A plastic oil tank stands on a shelf against a steel bulkhead in a truck's drive bay. The shelf bears its weight; this part keeps it against the bulkhead.

1. Tank: 182 mm deep from the bulkhead, 186 mm wide, 460 mm high, upright corners of 20 mm radius. About 14 kg full.
2. The part sits 355 mm above the tank's base.
3. A foam strip, 6 mm thick, 120 mm long and 30 mm high, goes between it and the tank's front and should be squeezed by about a third.
4. The bulkhead is 6 mm steel and can be tapped M6. A side wall stands 132 mm from the tank's middle.
5. The tank swells and varies by a millimetre or two. It must come out with ordinary tools.
6. 150 trucks a year, one in each.

Braking loads on 14 kg are small, so a band of 2 mm S235 is plenty. It is laser cut, bent to a hat shape and zinc plated; no tool is needed beyond the folding and rolling machines.

Inside, the hat is 186 mm deep. The tank takes 182 mm, which leaves 4 mm for the 6 mm foam: squeezed by a third, it holds the tank without rattling and takes up its scatter. At the sides the band is 190 mm wide inside, 2 mm clear of each wall, so a swollen tank still fits. The front bends have the tank's own 20 mm radius.

The band is 30 mm high, like the foam. Its feet reach 126 mm from the middle, 6 mm short of the side wall. Each has a 7.5 mm hole for an M6 screw, with play for the bends' tolerance.

CAD program (build123d, mm):

```python
"""Tank strap."""

import math
from build123d import *

TANK = (182, 186, 460)
TANK_R = 20
TANK_PAD_GAP = 4
STRAP_SCREW_DY = 114
UP, DOWN, AFT, FORE, FAR, NEAR = (Vector(v) for v in [(0, 0, 1), (0, 0, -1), (1, 0, 0), (-1, 0, 0), (0, 1, 0), (0, -1, 0)])
CUT = Mode.SUBTRACT


def polygon(corners):
    """A face through corners (x, y) or (x, y, radius)."""
    points, runs = [Vector(*c[:2]) for c in corners], []
    for k, (corner, p) in enumerate(zip(corners, points)):
        radius = corner[2] if len(corner) > 2 else 0
        a, b = (points[k - 1] - p).normalized(), (points[(k + 1) % len(points)] - p).normalized()
        half = math.radians(a.get_angle(b)) / 2
        back = radius / math.tan(half)
        crest = p + (a + b).normalized() * (radius / math.sin(half) - radius) if radius else None
        runs.append((p + a * back, crest, p + b * back))
    edges = []
    for (start, crest, end), following in zip(runs, runs[1:] + runs[:1]):
        if crest is not None:
            edges.append(Edge.make_three_point_arc(start, crest, end))
        edges.append(Edge.make_line(end, following[0]))
    face = Face(Wire(edges))
    return face if face.normal_at().Z > 0 else -face


def outline(corners, mode=Mode.ADD):
    add(polygon(corners), mode=mode)


def folded(line, t, r):
    """The section of folded sheet that lies to the left of the line, with inside radius r."""
    points = [Vector(*p) for p in line]
    ways = [(b - a).normalized() for a, b in zip(points, points[1:])]
    right, left = [], []
    for k, p in enumerate(points):
        a, b = ways[max(k - 1, 0)], ways[min(k, len(ways) - 1)]
        q = p + UP.cross(a + b) * (t / (1 + a.dot(b)))
        inside = r[k - 1] if isinstance(r, tuple) and 0 < k < len(ways) else r
        radii = (0, 0) if k in (0, len(ways)) else (inside + t, inside) if a.cross(b).Z > 0 else (inside, inside + t)
        right.append((p.X, p.Y, radii[0]))
        left.append((q.X, q.Y, radii[1]))
    outline(right + left[::-1])


def span(size, middle=0):
    return middle - size / 2, middle + size / 2


def grid(dx, dy, centre=(0, 0)):
    return [(x, y) for x in dict.fromkeys(span(dx, centre[0])) for y in dict.fromkeys(span(dy, centre[1]))]


def at_x(x, points):
    return [(x, y, z) for y, z in points]


def bosses(d, starts, way, length, mode=Mode.ADD):
    with Locations(*[Plane(start, z_dir=way) for start in starts]):
        Cylinder(d / 2, length, align=(Align.CENTER, Align.CENTER, Align.MIN), mode=mode)


def bores(d, starts, way, depth):
    bosses(d, starts, way, depth, CUT)


STRAP_T = 2

t, depth, half, end = STRAP_T, TANK[0] + TANK_PAD_GAP, TANK[1] / 2 + 2, STRAP_SCREW_DY + 12
with BuildPart() as part:
    with BuildSketch():
        folded([(0, -end), (0, -half), (-depth, -half), (-depth, half), (0, half), (0, end)], t, (t, TANK_R, TANK_R, t))
    extrude(amount=15, both=True)
    bores(7.5, at_x(0, grid(2 * STRAP_SCREW_DY, 0)), FORE, t)

result = part.part
```
